The right-hand bottom plate of a camera dolly's chassis carries two steered wheel units. Datum: the dolly's middle, on the plate's underside; x aft, y right, in mm.

- Kingpins at (±280, 275) turn in 20 x 42 x 12 bearings, whose lower faces lie at z 4. Each pushes up with 2 kN and hangs when the dolly is lifted.
- Walls and blocks stand on top at z 20. M6 screws from below: (-239, 210), (-59, 210), (121, 210), (170, 209), (-390, 215), (-322, 284), (410, 296), (463, 238), (496, 207). 6 mm dowels: (-372, 228), (-300, 207), (170, 220.5), (400, 280).
- Posts: M6 at y 310.5, x -232, -211, 88, 328.
- Chain idlers: M8 at (215.5, 259), (207.5, 210).
- Lock bars: M5, 27 fore and aft of each kingpin.
- Bar holders below: M6 at y 280, x ±90, ±120.
- Handles, 26 across, hang through at (-398, 262), (476, 266) and swing outward.
- Outline as the deck: front x -416, y 197 to 322, stern radius 530 about (33, 0).
- Outdoor use; 50 a year.

The plate is a flat bearing carrier with many holes, so I rout it from 20 mm 6061 plate, top first. At 50 a year a casting's pattern would save little, as every seat needs boring anyway.

Each kingpin seat is bored from below, 16 mm deep, which leaves a 4 mm lip above the bearing. The wheel's 2 kN pushes the outer ring against that lip: 2,000 / (π x 42 x 4) = 4 MPa in shear. A circlip groove under the bearing holds the wheel unit up when the dolly is carried.

Four pockets, 15 mm deep from the top, save mass and leave a 5 mm skin. Screw heads from below sit in counterbores, 6.5 mm deep for M6 and 8.5 mm for M8, so nothing stands out underneath. The holders' screws are sunk from above. Two slots 27 mm wide, open at the ends, give the handles 0.5 mm each side. The outer lower edge has a 6 mm chamfer.

The part in CadQuery (millimetres):

```python
"""Floor right."""

import math
import cadquery as cq

FLOOR = 255
FLOOR_TOP = 275
HALF, TROUGH, FRONT = 322, 197, -416
ARC_X, ARC_R, CORNER_R, INSET = 33, 530, 90, 4
FRONT_CORNER = [(-311, HALF), (FRONT, 260)]
FRONT_HANDLE, REAR_HANDLE = (-398, 262), (476, 266)
BAR_HOLDERS, BAR_HOLDER_PITCH = [(-105, 280), (105, 280)], 30
PANEL_COLUMNS = (-303, -201, 98, 390)
POST_SCREW = (-10, -7.5)
WALL_SCREWS = [(x, 210) for x in (-239, -59, 121)]
FRONT_SCREWS = [(-390, 215), (-322, 284)]
REAR_SCREWS = [(410, 296), (463, 238), (496, 207), (505, 186)]
CROSS_SCREWS = [(170, 110), (170, 209)]
FRONT_DOWELS, REAR_DOWELS, CROSS_DOWELS = [(-372, 228), (-300, 207)], [(400, 280), (518, 183)], [(170, 124), (170, 220.5)]  # four in each plate
DOWEL_L = 16
FLOOR_SINK = 6.5
GAUGE, ECCENTRIC, KING_X = 620, 35, 280
KING_Y = GAUGE / 2 - ECCENTRIC
SELECTOR_X = 48
LOCK_SCREW_X = 27
KING_SINK, KING_GROOVE = 4, (44.5, 1.85)  # the lower bearing lies this deep in the floor, on a DIN 472 circlip
TENSIONERS = {"front": [(346, 46), (212, 261), (204, 212)], "rear": [(466, 92), (413, 98)]}  # one or two on each run, which set slack and toe
TENSIONER_THROW = 4
TENSIONER_TURN = -30
TENSIONER_SINK = 8.5
CLEAR = {6: 6.6, 8: 9}
CAP_HEAD = {6: 10, 8: 13}
BEARINGS = {"6004": (20, 42, 12)}
TIGHT = 0.005  # interference on the radius of a bearing's k5 journal and M7 seat
DOWEL = {d: round(d - 0.03, 2) for d in (4, 6, 8, 10, 12)}  # reamers for pressed pins
SIDES = (-1, 1)


def polar(r, angle, centre=(0, 0)):
    return centre[0] + r * math.cos(math.radians(angle)), centre[1] + r * math.sin(math.radians(angle))


def moved(points, by):
    return [(x + by[0], y + by[1]) for x, y in points]


def within(points):
    """The points that lie on the right plate."""
    return [(x, y) for x, y in points if y > TROUGH]


def oblong(xs, ys, r, z0, z1):
    """A block with round upright corners."""
    sketch = cq.Sketch().rect(abs(xs[1] - xs[0]), abs(ys[1] - ys[0])).vertices().fillet(r)
    return cq.Workplane("XY", origin=(sum(xs) / 2, sum(ys) / 2, z0)).placeSketch(sketch).extrude(z1 - z0)


def handle_recess(handle, r, depth):
    x, y = handle
    return oblong((x - math.copysign(r, x), x + math.copysign(120, x)), (y - r, y + r), r - 0.01, 0, depth)


KINGPINS = [(x, KING_Y) for x in (-KING_X, KING_X)]
FRAME_SCREWS = WALL_SCREWS + FRONT_SCREWS + REAR_SCREWS + CROSS_SCREWS
FRAME_DOWELS = FRONT_DOWELS + REAR_DOWELS + CROSS_DOWELS
PANEL_Y = HALF - INSET
POST_SCREWS = [(x + POST_SCREW[0], PANEL_Y + POST_SCREW[1]) for x in PANEL_COLUMNS[1:3]]
POST_SCREWS += [(x + SELECTOR_X, PANEL_Y + POST_SCREW[1]) for x, _ in KINGPINS]
HOLDER_SCREWS = [(x + s * BAR_HOLDER_PITCH / 2, y) for x, y in BAR_HOLDERS for s in SIDES]
LOCK_SCREWS = [(x + s * LOCK_SCREW_X, y) for x, y in KINGPINS for s in SIDES]
TENSIONER_SCREWS = moved(TENSIONERS["front"] + TENSIONERS["rear"], polar(TENSIONER_THROW, TENSIONER_TURN))

thick = FLOOR_TOP - FLOOR

# Straight sides from the points of the front, then a round corner and the stern's arc
corner_y = HALF - CORNER_R
corner_x = ARC_X + math.sqrt((ARC_R - CORNER_R) ** 2 - corner_y ** 2)
corner_angle = math.degrees(math.atan2(corner_y, corner_x - ARC_X))
part = (
    cq.Workplane("XY")
    .moveTo(FRONT, 0)
    .lineTo(*FRONT_CORNER[1])
    .lineTo(*FRONT_CORNER[0])
    .lineTo(corner_x, HALF)
    .threePointArc(
        polar(CORNER_R, (90 + corner_angle) / 2, (corner_x, corner_y)),
        polar(ARC_R, corner_angle, (ARC_X, 0)),
    )
    .threePointArc(polar(ARC_R, corner_angle / 2, (ARC_X, 0)), (ARC_X + ARC_R, 0))
    .close()
    .extrude(thick)
    .faces("<Z")
    .edges("not <Y")
    .chamfer(6)
)
plate_area = (
    cq.Workplane("XY")
    .polyline([(FRONT - 5, TROUGH + 15), (FRONT + 10, TROUGH), (600, TROUGH), (600, 400), (FRONT - 5, 400)])
    .close()
    .extrude(thick)
)
part = part.intersect(plate_area)

# Screws from below
frame_screws = within(FRAME_SCREWS + POST_SCREWS)
tensioner_screws = within(TENSIONER_SCREWS)
part = (
    part.copyWorkplane(cq.Workplane("XY"))
    .pushPoints(frame_screws).circle(CLEAR[6] / 2).cutBlind(thick)
    .pushPoints(frame_screws).circle((CAP_HEAD[6] + 1) / 2).cutBlind(FLOOR_SINK)
    .pushPoints(tensioner_screws).circle(CLEAR[8] / 2).cutBlind(thick)
    .pushPoints(tensioner_screws).circle((CAP_HEAD[8] + 1) / 2).cutBlind(TENSIONER_SINK)
)

# Dowels and screws from above
part = (
    part.copyWorkplane(cq.Workplane("XY", origin=(0, 0, thick)))
    .pushPoints(within(FRAME_DOWELS)).hole(DOWEL[6], DOWEL_L / 2 + 1)
    .pushPoints(LOCK_SCREWS).hole(5)
    .pushPoints(HOLDER_SCREWS).cboreHole(CLEAR[6], CAP_HEAD[6] + 1, FLOOR_SINK)
)

for handle in (FRONT_HANDLE, REAR_HANDLE):
    part = part.cut(handle_recess(handle, 13.5, thick))
for xs, inner in (((-242, -132), 224), ((-78, 78), 224), ((132, 192), 228), ((318, 378), 224)):  # pockets; the third keeps clear of the cross wall's dowel
    part = part.cut(oblong(xs, (inner, 298), 10, thick - 15, thick))

# Kingpin bearing seats with a lead-in, a circlip groove and room for the inner ring beyond the shoulder
_, outside, width = BEARINGS["6004"]
seat_r = round(outside - 2 * TIGHT, 2) / 2
relief_r = (outside - 6) / 2
groove_r = KING_GROOVE[0] / 2
bearing_seat = (
    cq.Workplane("XZ")
    .polyline([
        (0, 0),
        (seat_r + 0.5, 0),
        (seat_r, 0.5),
        (seat_r, KING_SINK - KING_GROOVE[1]),
        (groove_r, KING_SINK - KING_GROOVE[1]),
        (groove_r, KING_SINK),
        (seat_r, KING_SINK),
        (seat_r, KING_SINK + width),
        (relief_r, KING_SINK + width),
        (relief_r, thick),
        (0, thick),
    ])
    .close()
    .revolve(360, (0, 0, 0), (0, 1, 0))
)
for x, y in KINGPINS:
    part = part.cut(bearing_seat.translate((x, y, 0)))

result = part
```
